Conveyor side guides are strips of soft plastic, and on their own they would sag between their holders. This part stiffens one of them. Yearly need: 200.

Measure from the strip's end nearest the conveyor's end stop, along its length of 760 mm. The strip has a groove in its back, 32.6 mm wide and 5 mm deep, for your part to lie in. It has M4 threads, 10 mm deep, on its centre line at 30, 350 and 730 mm. Two holders carry the assembly from behind on M10 threads, at 94 and 626 mm. The one at 626 mm is a threaded rod with a locking nut (16 mm across flats) that tightens against your part.

Cartons that drift sideways push with about 100 N, anywhere along the strip. It should not yield more than 2 mm. Behind the strip there is 30 mm of room. Indoors, dusty.

The part is a straight bar with a constant section, so it is sawn from 6063 profile to 760 mm, then drilled, tapped and anodised.

The section is 32 × 13 mm: it drops into the strip's groove with 0.3 mm on each side. With 100 N midway between the holders, 532 mm apart, it bends by about 1 mm and sees 20 MPa; at the longer free end it yields 1.3 mm.

A channel 19 mm wide and 2 mm deep runs along the back. The M10 nut is 18.5 mm over its corners, so it seats in the channel and can still be turned.

Under the channel 11 mm of metal remain, which give the M10 threads seven turns. Three 4.5 mm holes let M4 screws through into the plastic strip.

The model, in build123d:

```python
"""Far backing. Z runs along the strip from its end nearest the end stop; that end lies at 286 along the conveyor, where the holders are at 380 and 912.
Y runs backward from the strip's front face, away from the cartons, so the bar lies between 14 and 27."""

from collections import namedtuple
from math import atan2, degrees, dist
from build123d import *

PITCH = {3: 0.5, 4: 0.7, 5: 0.8, 6: 1, 8: 1.25, 10: 1.5, 12: 1.75, 16: 2, 20: 2.5}
TAP_DRILL = {3: 2.5, 4: 3.3, 5: 4.2, 6: 5, 8: 6.8, 10: 8.5, 12: 10.2, 16: 14, 20: 17.5}
CLEAR = {3: 3.4, 4: 4.5, 5: 5.5, 6: 6.6, 8: 9, 10: 11, 12: 13.5, 16: 17.5, 20: 22}
PORT = 12
PORT_PITCH = 1.5
PORT_THREAD = 13
PORT_DRILL = PORT - PORT_PITCH
LEAD_IN = 1
FAR_POSTS = (912,)
FAR_BRACKET_X = 380
NEAR_GUIDE, FAR_GUIDE = (-171, 1058, -814), (286, 1046, -252)  # from, to, face
GUIDE_SKIN = 14
BACKING_W = 32
BACKING_T = 13
GUIDE_SCREW_IN = 30
SENSOR_WALL = -94
SIGHT_D = 16
Cut = namedtuple("Cut", "kind side at size top depth cored frame", defaults=(0, 0, Location()))
FACE_LIFT, DRILL_POINT = 9, 0.3


def point(side, at, level):
    """A place given by two coordinates and a level along that side's axis."""
    values = list(at)
    values.insert("XYZ".index(side[1]), level)
    return Vector(values)


def outward(side):
    return point(side, (0, 0), 1 if side[0] == "+" else -1)


def mouth(side, at, level):
    return Plane(point(side, at, level), x_dir=point(side, (1, 0), 0), z_dir=outward(side))


def tap_run_out(size):
    return 3 * PITCH[size]


def hole_profile(cut):
    """The corners (radius, z) of a round cut, from its mouth inward."""
    r, floor = cut.size / 2, -cut.depth
    if cut.kind == "seat":
        return [(r + LEAD_IN, 0), (r, -LEAD_IN), (r, floor), (0, floor)]
    if cut.kind == "lead-in":
        return [(r + LEAD_IN, 0), (r - LEAD_IN, -2 * LEAD_IN), (0, -2 * LEAD_IN)]
    if cut.kind == "tap":
        core, end = TAP_DRILL[cut.size] / 2, floor - tap_run_out(cut.size)
        return [(r, 0), (r, floor), (core, floor), (core, end), (0, end)]
    if cut.kind == "port":
        core, end = PORT_DRILL / 2, -PORT_THREAD - 2 * PORT_PITCH
        step = [(core, end), (r, end - 2 * DRILL_POINT * (core - r))] if r < core else []
        return [(PORT / 2, 0), (PORT / 2, -PORT_THREAD), (core, -PORT_THREAD), *step, (r, floor), (0, floor - DRILL_POINT * cut.size)]
    return [(r, 0), (r, floor), (0, floor - DRILL_POINT * cut.size * (cut.kind == "blind"))]


def machine(cuts):
    """Cuts features into the part that is being built. Kinds: face, seat (H7, with a lead-in), lead-in, pocket, slot (between its two places),
    drill, blind, ream, dowel (blind, reamed), tap, tap through, gland, port."""
    for cut in cuts:
        if cut.kind == "slot":
            (x0, y0), (x1, y1) = cut.at
            shape = Rot(0, 0, degrees(atan2(y1 - y0, x1 - x0))) * slot((0, 0), dist(*cut.at) + cut.size, cut.size)
            add(Solid.extrude(shape, (0, 0, -cut.depth)).moved(mouth(cut.side, ((x0 + x1) / 2, (y0 + y1) / 2), cut.top).location), mode=Mode.SUBTRACT)
            continue
        if cut.kind == "face" and isinstance(cut.size, tuple):
            tool = block((-cut.size[0] / 2, cut.size[0] / 2), (-cut.size[1] / 2, cut.size[1] / 2), (0, FACE_LIFT))
        elif cut.kind == "face":
            tool = rod("Z", (0, 0), cut.size, 0, FACE_LIFT)
        else:
            tool = turned([(0, 0), *hole_profile(cut)])
        add([tool.moved(cut.frame * mouth(cut.side, at, cut.top).location) for at in cut.at], mode=Mode.SUBTRACT)


def turned(profile):
    """A solid of revolution about Z from (radius, z) corners."""
    with BuildPart() as part:
        revolve(Plane.XZ * outline(profile), axis=Axis.Z)
    return part.part


def block(x, y, z):
    return Solid.make_box(x[1] - x[0], y[1] - y[0], z[1] - z[0], Plane((x[0], y[0], z[0])))


def rod(side, at, d, start, end):
    """A cylinder along an axis, between two levels."""
    return Solid.make_cylinder(d / 2, abs(end - start), mouth("+" + side, at, min(start, end)))


def outline(points, radius=0):
    """A closed polygon; a third number in a corner is its own radius."""
    face = Face(Wire.make_polygon([p[:2] for p in points]))
    for p in points:
        if r := (p[2] if len(p) > 2 else radius):
            face = face.fillet_2d(r, [face.vertices().sort_by_distance((*p[:2], 0))[0]])
    return face if face.normal_at().Z > 0 else -face


def slot(about, length, width):
    with BuildSketch() as sketch:
        with Locations(about):
            SlotOverall(length, width)
    return sketch.sketch.face()


def holes(side, places, d, top, depth):
    return Cut("drill", side, places, d, top, depth)


def backing_section():
    a, y0, y1 = BACKING_W / 2, GUIDE_SKIN, GUIDE_SKIN + BACKING_T
    return outline([(-a, y0), (a, y0), (a, y1), (9.5, y1), (9.5, y1 - 2), (-9.5, y1 - 2), (-9.5, y1), (-a, y1)], 0.5)


def guide_screws(guide):
    length = guide[1] - guide[0]
    return [(0, z) for z in (GUIDE_SCREW_IN, length / 2 - 30, length - GUIDE_SCREW_IN)]


def sight(guide):
    """A sensor's sight hole, only for the guide on the other side of the conveyor; this bar has none."""
    return [holes("-Y", [(0, SENSOR_WALL - 6 - guide[0])], SIGHT_D, 0, GUIDE_SKIN + BACKING_T)] if guide is NEAR_GUIDE else []


def backing_cuts(guide, posts):
    back = GUIDE_SKIN + BACKING_T
    return [holes("+Y", guide_screws(guide), CLEAR[4], back, BACKING_T), Cut("tap through", "+Y", [(0, x - guide[0]) for x in posts], 10, back, BACKING_T), *sight(guide)]


FAR_HOLDS = (FAR_BRACKET_X, *FAR_POSTS)
section = backing_section()
guide = FAR_GUIDE
cuts = backing_cuts(FAR_GUIDE, FAR_HOLDS)

with BuildPart() as part:
    extrude(section, guide[1] - guide[0])
    machine(cuts)

result = part.part
```
